If oil ever rises in our vacuum pump's inlet, a hollow 20 mm ball floats up and shuts the way to the customer's vessel. The rest of the time the ball needs something to sit on that lets gas past. That is your part.

It lies in a round socket, 32 mm in diameter, in the iron stator. The socket's floor is the datum. A 20 mm intake hole goes down through the middle of it, and the ball would plug this hole if it dropped there. The inlet tube, of 26 mm bore, ends 1.8 mm above the floor.

Keep the ball central. Gas passes downwards at up to 2.3 L/s, and oil must be able to come up to the ball. The ball weighs 1.2 g, so load is negligible. The part sees vacuum, water vapour and mineral oil. It must lift out by hand once the inlet is off. We need 3,000 a year.

A perforated disc does this job: it carries the ball over the intake without closing it. It is laser-cut from 1 mm stainless 304, which stands up to damp gas without a coating that could flake into the pump, and it is tumbled smooth.

At 31.6 mm diameter it drops freely into the 32 mm socket and rests on the ledge round the intake. The inlet tube ends 0.8 mm above it, so it can't climb out, and it needs no fixing.

The ball sits in a 5 mm hole in the centre. Six 6.5 mm holes on a 7.8 mm radius surround it. There the ball's surface is 3.4 mm above the disc, so it doesn't cover them. The ledge hides their outer edges and leaves about 6 × 29 = 175 mm² open, as much as a 15 mm bore. Oil comes up by the same holes. The webs between them are 1.3 mm wide, ample for a ball of 1.2 g.

CAD program (OpenSCAD, mm):

```openscad
// Float rest.

$fn = 96;

SOCKET_D = 32;
REST_T = 1;
REST_HOLE = 5;

module ring(inner, outer) {
    difference() {
        circle(d = outer);
        circle(d = inner);
    }
}

linear_extrude(REST_T)
    difference() {
        ring(REST_HOLE, SOCKET_D - 0.4);
        for (a = [0:60:300])
            rotate(a) translate([7.8, 0]) circle(d = 6.5);
    }
```
